Hold a depth camera against the inside of a cart's front sheet, so that it looks out through a window.

Datum is the camera's middle on the sheet's inner face. The camera is 90 mm wide, 25 mm high and 25 mm deep, and weighs 72 g. Its back has two M3 threads, 6 mm deep, 22.5 mm each side of datum. An upright USB C plug enters the back 34 mm to one side; its housing is about 11 x 5.5 mm. Two M3 studs stand 8 mm out of the sheet, 67 mm to each side, at the camera's height.

The space is 83 mm wide to each side, and free from 35 mm below datum to 20 mm above, to a depth of 33 mm behind the sheet. Beyond that depth, on the plug's side, a USB panel socket reaches in from the side wall to 59 mm from datum, behind the stud. The camera must come out for service with the bracket. Dry, indoors, with floor vibration. 150 a year.

The camera is fixed from its back, while the studs stand on the sheet in front of it. The bracket is therefore a hat section that wraps round the camera: 2 mm DC01, laser-cut, with four bends, zinc-plated.

Its pocket is 25 mm deep, as deep as the camera, so the feet meet the sheet as the camera does. Inside it is 96 mm wide, which leaves 3 mm at each end. The strip is 25 mm high like the camera, and its feet reach 75 mm to each side, within the space. The bracket comes straight back off its studs, so the panel socket behind one foot goes in after it, and comes out before it for service.

Four bends lie between the two studs, and their errors add up. The stud holes are therefore slots, 3.4 mm high with 1.5 mm of extra length. The camera's own screws pass through plain 3.4 mm holes in the flat back, and an upright slot of 13 x 7 mm lets the USB plug through.

CAD program (CadQuery, mm):

```python
"""Camera bracket. The origin is the datum; y is up, and z points out through the window."""

import cadquery as cq

CLEAR = {3: 3.4, 4: 4.5, 5: 5.5, 6: 6.6, 8: 9}  # clearance holes, ISO 273 medium
SHEET = 2  # thickness of the bracket
CAMERA = (90, 25, 25)
CAMERA_STUD_X = 67
CAMERA_SCREWS = 45
CAMERA_PLUG = (13, 7)
LANES = {"follow": (-41, 3), "left antenna": (-27, 3), "screen supply": (-20, 4), "stop": (5, 4), "screen data": (20, 4), "right antenna": (27, 3), "camera": (34, 4),
         "service": (41, 4)}  # place and size of each cable in the cart's mast; only the camera's place is used here, for its plug
CAMERA_LEAD = (-LANES["camera"][0], 0, -CAMERA[2])

inside, deep, reach = CAMERA[0] / 2 + 3, -CAMERA[2], CAMERA_STUD_X + 8
outside = inside + SHEET

bracket = (
    cq.Workplane("XZ")
    .polyline([
        (reach, 0), (inside, 0), (inside, deep), (-inside, deep), (-inside, 0), (-reach, 0),
        (-reach, -SHEET), (-outside, -SHEET), (-outside, deep - SHEET), (outside, deep - SHEET), (outside, -SHEET), (reach, -SHEET),
    ])
    .close()
    .extrude(CAMERA[1] / 2, both=True)
    # inside of the bends, then outside
    .edges("|Y and (not (>Z or <Z or >X or <X))").fillet(SHEET)
    .edges("|Y and (>Z or <Z) and (not (>X or <X))").fillet(2 * SHEET)
)

bracket = (
    bracket.copyWorkplane(cq.Workplane("XY"))
    .rarray(2 * CAMERA_STUD_X, 1, 2, 1)  # slots, since four bends lie between them
    .slot2D(1.5 + CLEAR[3], CLEAR[3])
    .cutBlind(-SHEET)
    .rarray(CAMERA_SCREWS, 1, 2, 1)
    .hole(CLEAR[3])
    .copyWorkplane(cq.Workplane("XY", origin=CAMERA_LEAD))  # for the camera's upright USB C plug
    .slot2D(*CAMERA_PLUG, angle=90)
    .cutBlind(-SHEET)
)

result = bracket
```
